All of the braking force goes through this joint, between the push rod's fork and the lever's end.

From the fork's upper face down, the first leg is 6.25 mm thick, then comes a 17.5 mm gap, then the second leg, down to 30 mm. Both legs are bored 12.75 mm. In the middle of the gap sits the lever's end, 16 mm thick, with a hardened bushing of 12.8 mm bore. The worst load is 18.5 kN square to the pin, and the joint swings up to 29° at every application.

It has to stay put under vibration for years, yet come out at the roadside with ordinary tools when the brake is serviced. Salt and dirt throughout. We need 60,000 a year.

In double shear, 18.5 kN on a 12.65 mm pin is only 74 MPa. Bending is the harder case: 9.25 kN on each side with a lever of 7.9 mm makes 73 N m, or about 370 MPa. Bolt steel 23MnB4, hardened, takes that and gives a surface fit for the bushing. The shank is ground to 12.63 mm, and its coat brings it to 12.65 mm, 0.1 mm under the fork's holes.

The pin is cold headed, which at this number beats turning. Its hexagon, 15 mm across flats and 4 mm high, gives a spanner hold if the pin has rusted in.

A cotter keeps it in place and comes out with pliers. Its 3.2 mm hole is centred 31.8 mm under the head, so its near edge clears the fork by 0.2 mm. The pin is 38 mm long, which leaves 4.6 mm of steel beyond the hole, and its tip is tapered to find the second leg. Blackening wouldn't keep salt off for years, and the pin could rust fast in the fork and the bushing, so it is coated with zinc flake, about 0.01 mm thick. The bushing will rub the coat through in time, so the pin goes in greased, and is greased again whenever the brake is serviced.

The model, in FreeCAD:

```python
"""Large pin."""

import math

import FreeCAD as App
import Part
from FreeCAD import Vector

FORK_HALF = 15
LARGE_D = 12.65  # over the zinc flake; the steel is ground to 12.63
LARGE_L = 38
LARGE_AF = 15
LARGE_HEAD = 4
LARGE_COTTER = 3.2
DIMPLE_D, DIMPLE = 7, 0.3
LARGE_COTTER_AT = 2 * FORK_HALF + 0.2 + LARGE_COTTER / 2  # under the head


def turned(points):
    """A body of revolution about z from (radius, z) corners."""
    corners = [Vector(r, 0, z) for r, z in points]
    profile = Part.Face(Part.makePolygon(corners + corners[:1]))
    return profile.revolve(Vector(0, 0, 0), Vector(0, 0, 1), 360)


def hexagon_head(af, height):
    """A hexagon head on z = 0, its top corners chamfered."""
    r = af / 2 / math.cos(math.radians(30))
    corners = [Vector(r * math.cos(math.radians(60 * i)), r * math.sin(math.radians(60 * i)), 0) for i in range(6)]
    prism = Part.Face(Part.makePolygon(corners + corners[:1])).extrude(Vector(0, 0, height))
    return prism.common(
        turned([(0, 0), (af * 0.6, 0), (af * 0.6, height - af * 0.05), (af * 0.49, height), (0, height)])
    )


head = hexagon_head(LARGE_AF, LARGE_HEAD).cut(
    Part.makeCylinder(DIMPLE_D / 2, DIMPLE, Vector(0, 0, LARGE_HEAD - DIMPLE))
)
d = LARGE_D
length = LARGE_L
cotter = LARGE_COTTER
cotter_at = LARGE_COTTER_AT

pin = head.fuse(turned([(0, 0), (0, -length), (d / 2 - 0.8, -length), (d / 2, 1.4 - length), (d / 2, 0)]))
for side in (1, -1):
    pin = pin.cut(Part.makeCylinder(cotter / 2, d, Vector(0, 0, -cotter_at), Vector(side, 0, 0)))

result = pin
Part.show(result)
```
